A hand coffee grinder's lid turns with its crank and lifts off for filling. This part joins them to the shaft: it passes up to 4 N m from the crank's bracket to the shaft's hexagon, and it sets the lid's height. The hexagon is 5.85 mm across flats and 11.5 mm long, with a 1.2 mm chamfer at the end. The lid's inner face must stay 2 mm above the shaft's end. A retaining clip, 12 mm in diameter, has its top 12.8 mm below that end. The lid is 0.5 mm sheet with the 1 mm bracket on top, and both have a slot 15.2 x 5.2 mm with 0.7 mm corners, centred on the shaft. The three pieces must become one for good, without play. Users put the lid on without seeing the shaft, and steam and rinse water reach it. 30,000 a year.

Since the joint is permanent, the socket can be its own rivet. An oblong key fills both slots and is upset into a head that overhangs them by 0.9 mm; a 19 mm flange backs the lid from below. Torque presses the key's long sides against the bracket, with a peak near 4,000 x 1.5 / 7.6² = 104 MPa on 1 mm of sheet.

That needs a ductile metal, so it is 304 stainless, cold formed in a few blows with the hexagon included. The price is that the hexagon's corners may bed in slightly at full torque.

The hexagon is 6 mm across flats and 11 mm deep. Its floor sits on the shaft's end, and the 2 mm flange above it gives the lid its height. The mouth ends 1.8 mm above the clip. It is countersunk to 8 mm, which catches the shaft's chamfered end when the lid is about 1.7 mm off centre.

The part in CadQuery (millimetres):

```python
"""Drive socket, drawn as riveted. Heights are from its mouth, 11 mm below the shaft's end; the lid is up."""

import math

import cadquery as cq

WALL = 0.5
SHEET = 1
EDGE = 0.5
TAIL_H = 1.2
SOCKET_D, SOCKET_H, SOCKET_DEPTH = 10.5, 13, 11
SOCKET_FLANGE_D, SOCKET_FLANGE_H = 19, 2
KEY_L, KEY_W, KEY_R, KEY_HEAD = 15.2, 5.2, 0.7, 0.9  # slot in lid and bracket that the socket's key fills when riveted, and its head's overhang
HEX = 6
COUNTERSINK = 1


def key_outline(grow=0):
    """The slot in lid and bracket, grown by so much a side."""
    return (
        cq.Sketch()
        .rect(KEY_L + 2 * grow, KEY_W + 2 * grow)
        .vertices()
        .fillet(KEY_R + grow)
    )


flange = (
    cq.Workplane("XY", origin=(0, 0, SOCKET_H - SOCKET_FLANGE_H))
    .circle(SOCKET_FLANGE_D / 2)
    .extrude(SOCKET_FLANGE_H)
)
key = (
    cq.Workplane("XY", origin=(0, 0, SOCKET_H))
    .placeSketch(key_outline())
    .extrude(WALL + SHEET)
)
head = (
    cq.Workplane("XY", origin=(0, 0, SOCKET_H + WALL + SHEET))
    .placeSketch(key_outline(KEY_HEAD))
    .extrude(TAIL_H)
)
hexagon = (
    cq.Workplane("XY")
    .polygon(6, HEX / math.cos(math.pi / 6))
    .extrude(SOCKET_DEPTH)
)
countersink = (
    cq.Workplane("XZ")
    .polyline([(0, 0), (HEX / 2 + COUNTERSINK, 0), (0, HEX / 2 + COUNTERSINK)])
    .close()
    .revolve(360, (0, 0, 0), (0, 1, 0))
)

socket = (
    cq.Workplane("XY")
    .circle(SOCKET_D / 2)
    .extrude(SOCKET_H)
    .union(flange)
    .union(key)
    .union(head)
    .faces("<Z or >Z")
    .edges()
    .fillet(EDGE)
    .cut(hexagon)
    .cut(countersink)
)

result = socket
```
